- Closes the open near end of a skid's rear bearer and takes knocks from fork trucks. The side rail carries it.
- Datum: the floor, and the bearer's upright middle plane.
- Bearer: tube 50 wide and 75 mm high, 4 mm wall, from 40 to 115 mm above the floor.
- Rail: a flat face from 115 to 165 mm, running past on both sides.
- Foot under the bearer: 50 mm wide, 0 to 40 mm.
- All three end in one upright plane, on which this part lies. Its own middle stands 37 mm toward the skid's rear from the bearer's.
- It must stay below the rail's top and at least 15 mm off the floor.
- Load: a push of 3 kN on the bearer's end.
- Outdoor dirt and wet. One per skid, 400 a year.

A flat S235 plate, laser-cut, welded on and painted against the wet, does all of it. The width follows from the offset: to cover a bearer 25 mm to each side from a middle 37 mm away, the plate must reach 62 mm. It is 160 mm wide at the top and narrows to 128 mm at the foot, so it still reaches 67 mm at the bearer's underside.

It is 128 mm high. With its top edge 149 mm above the floor it laps the rail by 34 mm, which gives the weld a good length, and its lower edge stays 21 mm clear of the floor.

The plate is 12 mm thick. Across the tube's 42 mm opening, 3 kN in the middle gives 3000 × 42 / 4 = 31.5 N·m. Over 67 mm of width that is about 20 MPa, so the plate stays flat. The bottom corners are rounded by 12 mm, so that they do not catch on straps or shins.

The part in OpenSCAD (millimetres):

```openscad
// Rear end plate. z is up. The origin is in the middle of its top edge, on the face
// that lies on the bearer: 149 mm above the floor, with the bearer's middle at x = 37.

$fn = 96;

END_PLATE_T = 12;

top = 160;
bottom = 128;
high = 128;

function unit(v) = v / norm(v);

// Points of the arc of radius r that rounds corner p on the way from a to b.
function rounded(a, p, b, r) =
    let (
        u = unit(a - p),
        w = unit(b - p),
        half_angle = acos(u * w) / 2,
        centre = p + unit(u + w) * r / sin(half_angle),
        first = p + u * r / tan(half_angle) - centre,
        start = atan2(first[1], first[0]),
        sweep = (180 - 2 * half_angle) * sign(cross(w, u)),
        steps = ceil($fn * abs(sweep) / 360)
    )
    [for (i = [0 : steps])
        let (angle = start + sweep * i / steps)
        centre + r * [cos(angle), sin(angle)]];

// A polygon that is symmetric about x = 0.
module both_sides(half) {
    polygon(concat(
        half,
        [for (i = [len(half) - 1 : -1 : 0]) [-half[i][0], half[i][1]]]
    ));
}

upper = [top / 2, 0];
shoulder = [top / 2, -35];
foot = [bottom / 2, -high];

rotate([90, 0, 0])
    linear_extrude(height = END_PLATE_T)
        both_sides(concat(
            [upper],
            rounded(upper, shoulder, foot, 30),
            rounded(shoulder, foot, [-bottom / 2, -high], 12)
        ));
```
